The head of a toy robot is an upper and a lower shell. On each side they form a round stub between them, half on each. This part goes over the stub, holds the shells together and is seen as the robot's ear.

From the shoulder behind the stub, outward:
- Stub: 8.4 mm diameter, 1.8 mm long, edge chamfered 0.3 mm, split level through its axis.
- A 2.2 mm hole runs through the stub's centre into a hollow.
- The shoulder is 11 mm across, and the ear should look continuous with it.
- It must grip both halves, since foam inside pushes them apart.
- Pressed on by a child's thumb, under 50 N, and removable.
- The halves may be slightly apart when it is offered up.
- 400,000 a year.

A cap with a bore that surrounds the stub ties the halves together directly, so it needs no separate fastener.

The bore is 8.38 mm and 1.9 mm deep, so the rim meets the shoulder before the stub bottoms. Four crush ribs grip, two on each half of the stub, at about 3.5 N each, or 14 N together. The bore itself is 0.02 mm tighter than the stub: about 1.1 MPa over 32 mm², which at a friction of 0.3 adds some 11 N. That makes about 25 N to press on, half of what is allowed, and much the same to pull off.

Halves that stand apart would catch on the rim. A pointed 2.0 mm peg in the middle therefore reaches 1.0 mm beyond the rim and enters the stub's hole first. It centres the cap, and the 0.3 mm chamfer in the bore then draws the halves together.

Outside it is 11 mm across, like the shoulder, and 3.4 mm tall, with a 0.9 mm rounded edge and a shallow recess in its face. The wall is 1.3 mm and the face 1.2 mm, so these cool evenly. The peg's root is thicker, about 2 mm, and can leave a slight sink in the recess. Packing can't wholly prevent it, since the thinner face, through which the root is fed, sets first; the floor of the recess must have a fine texture to hide it. It is moulded in ABS, with a core that forms bore and peg.

The model, in FreeCAD:

```python
"""Ear."""

import math
import FreeCAD as App
import Part
from FreeCAD import Vector

TIGHT = 0.02
CRUSH, RIB_R, LAND = 0.2, 0.25, 1.2  # its ribs are this tight on the diameter, and slide under about 3.5 N each
LEAD_IN = 0.3
DRAFT = 1.0
EAR_D = 11.0
EAR_STUB_D = 8.4
STUB_LENGTH = 1.8
CAP_PEG_D = 2.0
EAR_PEG = 1.0


def crush_ribs(diameter, start, end, side=1, count=3, turn=30, size=1.0):
    """Ribs on a pin (side 1) or in a bore (-1), for a mate of this diameter that meets them at start."""
    radius, bite, lead = size * RIB_R, size * CRUSH / 2, math.copysign(0.4, end - start)
    x = diameter / 2 + side * (bite - radius)
    along = Vector(0, 0, math.copysign(1, end - start))
    tip = Part.makeCone(radius - 1.5 * bite, radius, abs(lead), Vector(x, 0, start), along)
    body = Part.makeCylinder(radius, abs(end - start - lead), Vector(x, 0, start + lead), along)
    rib = tip.fuse(body)
    return [rib.rotated(Vector(0, 0, 0), Vector(0, 0, 1), turn + i * 360 / count) for i in range(count)]


def top_outline(part):
    return max(part.Faces, key=lambda f: f.CenterOfMass.z).OuterWire.Edges


def stub_socket(part, stub, reach):
    """A cap's bore: chamfered, with two ribs on each half of the stub, and a pointed peg that stands reach beyond its rim and leads it on."""
    bore, depth, peg = (stub - TIGHT) / 2, STUB_LENGTH + 0.1, CAP_PEG_D / 2
    socket = Part.makeCone(bore + LEAD_IN, bore, LEAD_IN).fuse(
        Part.makeCylinder(bore, depth - LEAD_IN, Vector(0, 0, LEAD_IN)))
    ribs = crush_ribs(stub, depth - LAND, depth, -1, 4, 45)
    point = Part.makeCone(peg - 0.5, peg - 0.07, 0.8, Vector(0, 0, -reach))
    shank = Part.makeCone(peg - 0.07, peg, depth + reach - 0.8, Vector(0, 0, 0.8 - reach))
    return part.cut(socket).multiFuse(ribs + [point.fuse(shank)]).removeSplitter()


height = STUB_LENGTH + 1.6
ear = Part.makeCone(EAR_D / 2, EAR_D / 2 - height * math.tan(math.radians(DRAFT)), height)
ear = ear.makeFillet(0.9, top_outline(ear))
ear = stub_socket(ear, EAR_STUB_D, EAR_PEG)
ear = ear.cut(Part.makeCylinder(4.1, 0.3, Vector(0, 0, height - 0.3)))

result = ear
Part.show(result)
```
